Each ejector in our water vacuum pump needs a nozzle. Its steady, straight jet drags gas into a 7 mm throat.

Datum is the seat in the ejector, on its axis; depths in mm. Above the seat is a recess 24.1 across and 2.5 deep. A 19 bore supply pipe presses an 18 x 24 washer onto whatever fills it. Below the seat the bore is 18.1, and an 18 x 1.5 O-ring lies round it in a groove 1.2 deep and 21.8 across. Gas enters from the side at depth 9. The chamber is 17.6 wide at depth 14 and narrows to the throat's mouth at 24.

Water arrives at 98 kPa above atmosphere; the chamber is near vacuum. Use 18 L/min. Water is at 5 to 30 °C and may carry solvent. It must come out for cleaning. Two per pump: 8,000 a year.

The jet's speed follows from the pressures: √(2 x 195,000 / 1,000) = 19.7 m/s, and I count on 19. At 18 L/min that asks for 15.8 mm², a bore of 4.5 mm.

A cone narrows from 13.6 mm to this bore over 20 mm, and the last 2.5 mm is straight to guide the jet. One polished pin forms both, so no seam disturbs the water. The material is polypropylene, injection moulded.

The tip ends 4 mm before the throat, where gas can reach the jet. The outside is conical too, with a 1.3 mm wall at the tip, so gas has about 2 mm of passage all round.

An 18 mm shoulder centres the nozzle in the ejector with roughly 0.1 mm of clearance. The 2.5 mm flange fills the recess and squeezes the O-ring by 20%. The nozzle has no thread of its own, so it lifts out once the ejector is off.

CAD program (OpenSCAD, mm):

```openscad
// Nozzle.

$fn = 96;

NOZZLE_D = 18;
JET_D = 4.5;
JET_L = 20;
NOZZLE_T = 2.5;

r = NOZZLE_D / 2;

// A solid of revolution about Z, from (radius, z) corners.
module turned(outline) {
    rotate_extrude()
        polygon(outline);
}

turned([
    [6.8, NOZZLE_T],
    [11.7, NOZZLE_T],
    [11.8, 0],
    [r, 0],
    [r - 0.1, -3.5],
    [7.5, -5],
    [JET_D / 2 + 1.3, -JET_L],
    [JET_D / 2, -JET_L],
    [JET_D / 2, 2.5 - JET_L]
]);
```
